This cover closes the rear of a benchtop washer over mains parts, pump and lift, and carries its keypad. Datum is the deck's front edge at the machine's middle: x rearward, y left, z above the deck, which is 425 x 354 mm. The lift stands left of y = 0 from x = 178, up to z = 149; a hose reaches z = 160 at x = 352.

Openings are needed in front for the lift's arm (y = 26 to 122, up to z = 132) and the plate drive (y = -135 to 74, up to z = 25), and behind for a connector panel (y = ±156, up to z = 83). M5 threads wait in front at y = 14 and 152, z = 137, and M4 threads behind, in the panel's face at x = 426, at y = ±45 and ±135, z = 91. The keypad is 134 x 138 mm; the display under it has screws 113 x 31 mm apart. Warm air must leave near the top, but the cover may not exceed z = 210. Volume is 400 a year.

Folded sheet could enclose the parts, but not with an arch, a slope and display mounts in one piece, so this cover gets a mould. ABS of grade V0 is chosen because mains parts lie inside. The wall is 3.5 mm.

On the right the face slopes at 36 degrees and carries the keypad. At the lift that slope would be far too low, so the left side rises into an arched hood, 158 mm above the deck at its crown. The ridge behind reaches 178 mm and clears the hose.

The shape opens downward and keeps the mould simple. The front leans 2 degrees, the sides 0.8 and the rear 0.6. The notches' edges lean 3 degrees, so core and cavity can shut on each other there without slides. Four pads for the display stand in the line of draw. The screw holes lie across it and are drilled afterwards. Twenty-three slots along the rear top edge let the warm air out, and the cover is painted.

The model, in CadQuery:

```python
"""Shroud. x and y are the brief's, but z runs up from the bench, and the deck lies at z = 77."""

import math
import cadquery as cq

DECK = 77
SHROUD_X, SHROUD_REAR, SHROUD_W, WALL = 169, 431, 356, 3.5
FRONT_DRAFT, SIDE_DRAFT, REAR_DRAFT = 2, 0.8, 0.6
KNEE_Z, SLOPE, RIDGE_X, ROOF = 135, 36, 336, 11.5
HOOD_Y, HOOD_CROWN, HOOD_R = -9, (234, 235), 450
SHROUD_EDGE_R, SHROUD_INNER_R = 2.5, 1
GROOVES, GROOVE_W, GROOVE_DEPTH = (16, 84, 152), 2.4, 0.8
VENTS, VENT_PITCH, VENT_W, VENT_X, VENT_Z = 23, 12.7, 3.5, 414, 226
HEAD_NOTCH_W, HEAD_NOTCH_Z = 96, 209
TRANSPORT_NOTCH_Y, TRANSPORT_NOTCH_Z = -135, 102
REAR_NOTCH_W, REAR_NOTCH_Z = 312, 160
NOTCH_DRAFT, NOTCH_REACH = 3, 15  # the mould's halves shut on each other along the notches' edges; the reach is to each side of the wall
SHUT_OFF = 4  # the lean of the rear wall's inside behind the vents, where the mould's halves shut on each other too
HOOD_SCREWS = [(14, 214), (152, 214)]  # y, z
REAR_SCREWS = [(y, 168) for y in (-135, -45, 45, 135)]
KEYPAD_Y = -88
KEYPAD_W = 134
DISPLAY_AT = 146
DISPLAY_BOARD = (118, 36)
DISPLAY_HOLES = (113, 31)
DISPLAY_DEPTH = 8.5
DISPLAY_OPENING = ((0, DISPLAY_AT + 1.4), (26, 106))  # place on the slope, size in plan; under the keypad
TAIL_PLUG = (21.8, 4.5)  # the keypad's plug, JST PH with 10 ways
TAIL_OPENING = ((56, 80), (TAIL_PLUG[0] + 3.2, TAIL_PLUG[1] + 4))  # the draft leaves 24 x 7.4 for the plug to pass
DISPLAY_PAD, DISPLAY_PILOT = (11, 4.6), (1.8, 6)
WASH_Y = 74
CLEAR = {2.5: 2.9, 3: 3.4, 4: 4.5, 5: 5.5, 6: 6.6}


def tan(degrees):
    return math.tan(math.radians(degrees))


KNEE_X = SHROUD_X + (KNEE_Z - DECK) * tan(FRONT_DRAFT)
RIDGE_Z = KNEE_Z + (RIDGE_X - KNEE_X) * tan(SLOPE)
KEY_FACE = cq.Plane((KNEE_X, KEYPAD_Y, KNEE_Z), (0, -1, 0), (-tan(SLOPE), 0, 1))
DISPLAY_FACE = cq.Plane(KEY_FACE.toWorldCoords((0, DISPLAY_AT, -DISPLAY_DEPTH)), KEY_FACE.xDir, KEY_FACE.zDir)


def outline(*points):
    """A closed run of points."""
    return [*points, points[0]]


def inside(profile, wall):
    """The profile less a wall all round."""
    wire = profile.reset().faces().val().outerWire()
    return cq.Sketch().face(wire.offset2D(-wall, "intersection")[0])


def across(profile):
    """A block with the given profile in x and z, wider than the shroud."""
    return cq.Workplane("XZ").placeSketch(profile).extrude(SHROUD_W, both=True)


def along(points):
    """A block with the given outline in y and z, longer than the shroud."""
    return cq.Workplane("YZ").polyline(points).close().extrude(2 * SHROUD_REAR)


def shroud_body(wall):
    """The shroud as a solid, or with a wall the room inside it; both run on below the deck."""
    low, high = DECK - 20, RIDGE_Z + 20
    front = lambda z: SHROUD_X + (z - DECK) * tan(FRONT_DRAFT)
    rear = lambda z: SHROUD_REAR - (z - DECK) * tan(REAR_DRAFT)
    lean = lambda z: (z - DECK) * tan(SIDE_DRAFT) + wall
    eaves = (RIDGE_Z - (SHROUD_REAR + DECK * tan(REAR_DRAFT) - RIDGE_X) * tan(ROOF)) / (1 - tan(REAR_DRAFT) * tan(ROOF))

    # hood
    hood = (
        cq.Sketch()
        .polygon(outline((front(low), low), (RIDGE_X, low), (RIDGE_X, high), (front(high), high)))
        .push([(HOOD_CROWN[0], HOOD_CROWN[1] - HOOD_R)])
        .circle(HOOD_R, mode="i")
        .reset()
    )
    if wall:
        hood = inside(hood, wall)
    body = across(hood).intersect(
        along([(HOOD_Y + lean(low), low), (SHROUD_W, low), (SHROUD_W, high), (HOOD_Y + lean(high), high)])
    )

    # wedge with the keypad's slope and the roof
    wedge = cq.Sketch().polygon(
        outline((front(low), low), (rear(low), low), (rear(eaves), eaves), (RIDGE_X, RIDGE_Z), (KNEE_X, KNEE_Z))
    )
    if wall:
        behind_vents = lambda z: rear(VENT_Z - 1) - wall - (z - VENT_Z + 1) * tan(SHUT_OFF)
        wedge = inside(wedge, wall).polygon(
            outline((behind_vents(low), low), (behind_vents(low), high), (behind_vents(high), high)), mode="s"
        )
    body = body.union(across(wedge))

    # drafted sides
    half = SHROUD_W / 2
    body = body.intersect(
        along([(lean(low) - half, low), (half - lean(low), low), (half - lean(high), high), (lean(high) - half, high)])
    )

    if wall:  # keeps the wall even where the hood meets the slope
        meeting = cq.selectors.BoxSelector((200, -20, 150), (320, 100, 240))
        body = body.edges("%LINE").edges(meeting).fillet(SHROUD_EDGE_R + wall)
    return body.edges().filter(lambda e: e.Center().z > low + 1).fillet(SHROUD_INNER_R if wall else SHROUD_EDGE_R)


def drafted(y0, y1, z0, z1, draft):
    """Corners of an opening in a wall, y0 to y1 wide at z1 and wider toward z0."""
    more = abs(z1 - z0) * tan(draft)
    return [(y0 - more, z0), (y1 + more, z0), (y1, z1), (y0, z1)]


def notch(x, corners):
    """An opening through the wall at x."""
    return cq.Workplane("YZ", origin=(x - NOTCH_REACH, 0, 0)).polyline(corners).close().extrude(2 * NOTCH_REACH)


def shroud_notches():
    """The openings that the core forms: for the head, the transport, the rear panel, the display and the keypad's tail."""
    low, left, right = DECK - 10, WASH_Y + HEAD_NOTCH_W / 2, WASH_Y - HEAD_NOTCH_W / 2
    notches = (
        notch(SHROUD_X, drafted(right, left, low, HEAD_NOTCH_Z, NOTCH_DRAFT))
        .union(notch(SHROUD_X, drafted(TRANSPORT_NOTCH_Y, WASH_Y, low, TRANSPORT_NOTCH_Z, NOTCH_DRAFT)))
        .union(notch(SHROUD_REAR, drafted(-REAR_NOTCH_W / 2, REAR_NOTCH_W / 2, low, REAR_NOTCH_Z, NOTCH_DRAFT)))
    )
    for at, size in (DISPLAY_OPENING, TAIL_OPENING):
        origin = KEY_FACE.toWorldCoords(at) - cq.Vector(0, 0, 30)
        notches = notches.union(cq.Workplane("XY", origin=origin.toTuple()).rect(*size).extrude(50, taper=1))
    return notches


def display_pads():
    """Four pads under the slope that the display is screwed to; they stand in the line of draw, and their ends lie parallel to the slope."""
    length, width = DISPLAY_PAD
    more = 20 * tan(1)
    bottom = cq.Sketch().rect(length, width).vertices().fillet(2)
    top = cq.Sketch().rect(length + 2 * more, width + 2 * more).vertices().fillet(2 + more)
    pad = cq.Workplane("XY").placeSketch(bottom, top.moved(cq.Location(cq.Vector(0, 0, 20)))).loft(ruled=True)

    pads = cq.Workplane("XY")
    for x in (-DISPLAY_HOLES[0] / 2, DISPLAY_HOLES[0] / 2):
        for y in (-DISPLAY_HOLES[1] / 2, DISPLAY_HOLES[1] / 2):
            screw = DISPLAY_FACE.toWorldCoords((x, y))
            pads = pads.union(pad.translate(screw - cq.Vector(2, 0, 6)))
    room = cq.Workplane(DISPLAY_FACE).box(
        KEYPAD_W, 2 * DISPLAY_BOARD[1], DISPLAY_DEPTH - WALL / 2, centered=(True, True, False)
    )
    return pads.intersect(room)


crown_x, crown_z = HOOD_CROWN
shroud = (
    shroud_body(0)
    .cut(shroud_body(WALL))
    .cut(cq.Workplane("XY").rect(4 * SHROUD_REAR, 2 * SHROUD_W).extrude(DECK))
    .cut(shroud_notches())
    .union(display_pads())
)

# three grooves over the hood
arc = (crown_x, 0, crown_z - HOOD_R)
for y in GROOVES:
    bottom = HOOD_R - GROOVE_DEPTH
    groove = (
        cq.Workplane("YZ", origin=arc)
        .polyline([(y, bottom), (y + GROOVE_W, bottom + 2 * GROOVE_DEPTH), (y - GROOVE_W, bottom + 2 * GROOVE_DEPTH)])
        .close()
        .revolve(17.65, (0, 0), (1, 0))
        .rotate(arc, (arc[0], 1, arc[2]), -9)
    )
    shroud = shroud.cut(groove)

# vents over the rear edge
vent_more = 2 * 20 * tan(2)
vent = (
    cq.Workplane("XY", origin=(VENT_X + 15, 0, VENT_Z))
    .rect(30, VENT_W)
    .workplane(offset=20)
    .rect(30 + vent_more, VENT_W + vent_more)
    .loft(ruled=True)
)
vents = cq.Workplane("XY").rarray(1, VENT_PITCH, 1, VENTS).eachpoint(lambda loc: vent.val().moved(loc))
shroud = shroud.cut(vents)

hood_holes = cq.Workplane("YZ", origin=(SHROUD_X, 0, 0)).pushPoints(HOOD_SCREWS).circle(CLEAR[5] / 2).extrude(12)
rear_holes = cq.Workplane("YZ", origin=(SHROUD_REAR, 0, 0)).pushPoints(REAR_SCREWS).circle(CLEAR[4] / 2).extrude(-8)
display_holes = (
    cq.Workplane(DISPLAY_FACE).rarray(*DISPLAY_HOLES, 2, 2).circle(DISPLAY_PILOT[0] / 2).extrude(DISPLAY_PILOT[1])
)
shroud = shroud.cut(hood_holes).cut(rear_holes).cut(display_holes)

result = shroud
```
